- Carries five sealed electronic units, 2.7 kg in all, in the tail of an outdoor robot. Their sockets are reached from above.
- Datum: x forward from the drive axle, y to the left of the middle.
- It stands on four rubber buffers with M6 threads, at x = -505 and -215, y = ±90.
- Each unit has two M4 threads in its base:
  - computer: (-465, -56), (-305, -56)
  - radio: (-438, 24), (-438, 104)
  - network switch: (-355, 24), (-355, 104)
  - amplifier: (-285, 34), (-285, 94)
  - safety relay: (-258, -96), (-258, -16)
- The units cover y = -116 to 114.
- Room: x from -535 to -196, y within ±135.
- Bumps of 3 g.
- Yearly number: 150.

Weight is small here and sag is the question. At 3 g the units press with 80 N, between buffers 290 apart. A flat 2 mm aluminium sheet, 250 wide, would sag by about 3.5 mm with that load in the middle. Turning up a 22 mm flange along each side makes the same sheet nearly seventy times stiffer lengthwise, and that sag drops to about 0.05 mm. Crosswise the floor is still a flat sheet between the flanges: the 80 N, spread over it, bend it by up to about 1 mm. That does no harm, as the buffers hold it 20 mm above the frame. So the tray is one laser-cut blank of 5052 with two bends.

It is 320 long and 250 wide. Inside the bends about 242 mm stay flat, which takes the units with some 5 mm to spare on either side. The ends are left open, and so is the top, as the units are sealed and their plugs must be reached.

Ten 4.5 mm holes take the M4 screws from below, and four 7 mm holes sit over the buffers, outside the units' outlines, so that the tray can be unscrewed with everything on it.

The model, in CadQuery:

```python
"""Electronics tray. Open above: its units are sealed each, and their sockets are reached through the tail opening."""

import cadquery as cq

SIDES = (-1, 1)
CLEAR = {2.5: 2.9, 3: 3.4, 4: 4.5, 5: 5.5, 6: 6.6, 8: 9, 10: 11}

RAIL_TOP = 200
CROSS_X = (-505, -215, -35)
BUFFER_H = 20
BUFFER_Y = 90
TRAY_T, TRAY_HALF, TRAY_X, TRAY_H = 2, 125, (-520, -200), 22
TRAY_Z = RAIL_TOP + BUFFER_H
TRAY_UNITS = {"Computer": (-385, -56, 180, 120, 55), "Radio bridge": (-438, 64, 80, 100, 30), "Network switch": (-355, 64, 60, 100, 28), "Amplifier": (-285, 64, 50, 80, 25),
              "Safety relay": (-258, -56, 46, 100, 30)}


def unit_screws(unit):
    """The two screws of a bought box lie along its longer side."""
    x, y, length, width, _ = unit
    return [(x + s * (length / 2 - 10), y) if length > width else (x, y + s * (width / 2 - 10)) for s in SIDES]


TRAY_BUFFERS = [(x, s * BUFFER_Y) for x in CROSS_X[:2] for s in SIDES]

(x0, x1), y = TRAY_X, TRAY_HALF
floor = cq.Workplane("XY", origin=(0, 0, TRAY_Z + TRAY_T))

inside = (
    floor.center((x0 + x1) / 2, 0)
    .box(x1 - x0, 2 * (y - TRAY_T), TRAY_H, centered=(True, True, False))
    .edges("|X and <Z")
    .fillet(TRAY_T)
)
tray = (
    cq.Workplane("XY", origin=((x0 + x1) / 2, 0, TRAY_Z))
    .box(x1 - x0, 2 * y, TRAY_H, centered=(True, True, False))
    .edges("|X and <Z")
    .fillet(2 * TRAY_T)
    .cut(inside)
)
tray = (
    tray.copyWorkplane(cq.Workplane("XY", origin=(0, 0, TRAY_Z + TRAY_T)))
    .pushPoints([at for unit in TRAY_UNITS.values() for at in unit_screws(unit)])
    .hole(CLEAR[4])
)
tray = (
    tray.copyWorkplane(cq.Workplane("XY", origin=(0, 0, TRAY_Z + TRAY_T)))
    .pushPoints(TRAY_BUFFERS)
    .hole(7)
)

result = tray
```
